In the fast end of a hobby servo's gear train, a small pinion spins at up to 3,300 rpm on a fixed 1.995 mm steel pin and drives a brass wheel four times slower. That wheel has 48 teeth of module 0.3, 20°, shifted -0.4, on an axis 9.0 mm away, and lies from z = 1.45 to 3.15 mm above the bush face on which the pinion stands. Torque, 0.032 N m at stall, comes from a 1.0 mm thick brass wheel pressed on at z = 0.05, whose toothed hole is 3.78 mm across its tooth spaces and 3.3 mm inside; the next part on the pin starts at z = 3.4, there is grease throughout, and 100,000 are needed per year.

A quarter of 48 gives 12 teeth of module 0.3, shifted +0.4 to pair with the wheel and to keep the roots from being undercut.

The tooth force is 0.032 N m / 1.8 mm = 18 N, and the partner is brass. A hard case would gain nothing, as the brass gives way first. Bar of 42CrMo4 as sold, about 30 HRC, is turned, reamed and hobbed with no heat treatment after it, so the bore can stay tight at 2.01 mm, 0.015 mm over the pin.

The length of 3.3 mm covers the driven wheel's full width and stops 0.1 mm short of the next part. The lowest 1.05 mm is trimmed to a 3.8 mm stub that presses into the brass wheel. It ends 0.05 mm beyond that wheel, so steel and not the wheel runs on the bush. Chamfers of 0.3 mm open both ends of the bore.

CAD program (build123d, mm):

```python
"""First pinion."""

from collections import namedtuple
from math import acos, cos, degrees, pi, radians, sin, tan
from build123d import *

UP = (Align.CENTER, Align.CENTER, Align.MIN)
FLIP = (180, 0, 0)
LEAD_IN = 0.3
Gear = namedtuple("Gear", "module teeth shift")
PRESSURE_ANGLE = 20
PINION_1 = Gear(0.3, 12, 0.4)
BACKLASH = 0.02  # off each tooth; the distance between the two gears' axes holds 0.03


def tip_d(gear):
    return gear.module * (gear.teeth + 2 + 2 * gear.shift)


def root_d(gear):
    return gear.module * (gear.teeth - 2.5 + 2 * gear.shift)


WHEEL_1_T = 1.0
PINION_1_L = 3.3
STUB_1_D = 3.8
STUB_PROUD = 0.05
PIN_BORE = 2.01


def polar(r, angle):
    return r * cos(angle), r * sin(angle)


def half_tooth(gear, r, play=0):
    """Half the angle that an involute tooth fills at radius r, thickened by play."""
    pressure = radians(PRESSURE_ANGLE)
    pitch_r = gear.module * gear.teeth / 2
    thickness = gear.module * (pi / 2 + 2 * gear.shift * tan(pressure)) - BACKLASH + play
    roll = acos(min(1, pitch_r * cos(pressure) / r))
    return thickness / (2 * pitch_r) + tan(pressure) - pressure - tan(roll) + roll


def toothed(gear, outside_d=None, inside_d=None, play=0):
    """Outline of a spur gear with one tooth on +X, between two diameters."""
    tip, root = (outside_d or tip_d(gear)) / 2, (inside_d or root_d(gear)) / 2
    radii = [root + (tip - root) * k / 4 for k in range(5)]
    step = 2 * pi / gear.teeth
    rising = [polar(r, -half_tooth(gear, r, play)) for r in radii]
    falling = [polar(r, half_tooth(gear, r, play)) for r in radii]
    with BuildLine() as tooth:
        Spline(*rising)
        ThreePointArc(rising[-1], (tip, 0), falling[-1])
        Spline(*falling)
        ThreePointArc(falling[0], polar(root, step / 2), polar(root, step - half_tooth(gear, root, play)))
    with BuildSketch() as outline:
        make_face([edge.rotate(Axis.Z, degrees(n * step)) for n in range(gear.teeth) for edge in tooth.edges()])
    return outline.sketch


def mouth(d, lead=LEAD_IN):
    """The lead-in of a bore that runs from z = 0 along +Z."""
    with BuildPart() as funnel:
        Cone(d / 2 + lead, d / 2, lead, align=UP)
    return funnel.part


gear = PINION_1
length = PINION_1_L
stub_d = STUB_1_D
wheel_t = WHEEL_1_T
bore = PIN_BORE

stub_r, stub_l = stub_d / 2, wheel_t + STUB_PROUD
with BuildPart() as pinion:
    extrude(toothed(gear), amount=length, dir=(0, 0, 1))
    with BuildSketch(Plane.XZ):
        Polygon((stub_r - LEAD_IN, 0), (stub_d, 0), (stub_d, stub_l), (stub_r, stub_l), (stub_r, LEAD_IN), align=None)
    revolve(axis=Axis.Z, mode=Mode.SUBTRACT)
    Cylinder(bore / 2, length, align=UP, mode=Mode.SUBTRACT)
    with Locations(Location(), Location((0, 0, length), FLIP)):
        add(mouth(bore), mode=Mode.SUBTRACT)

result = pinion.part
```
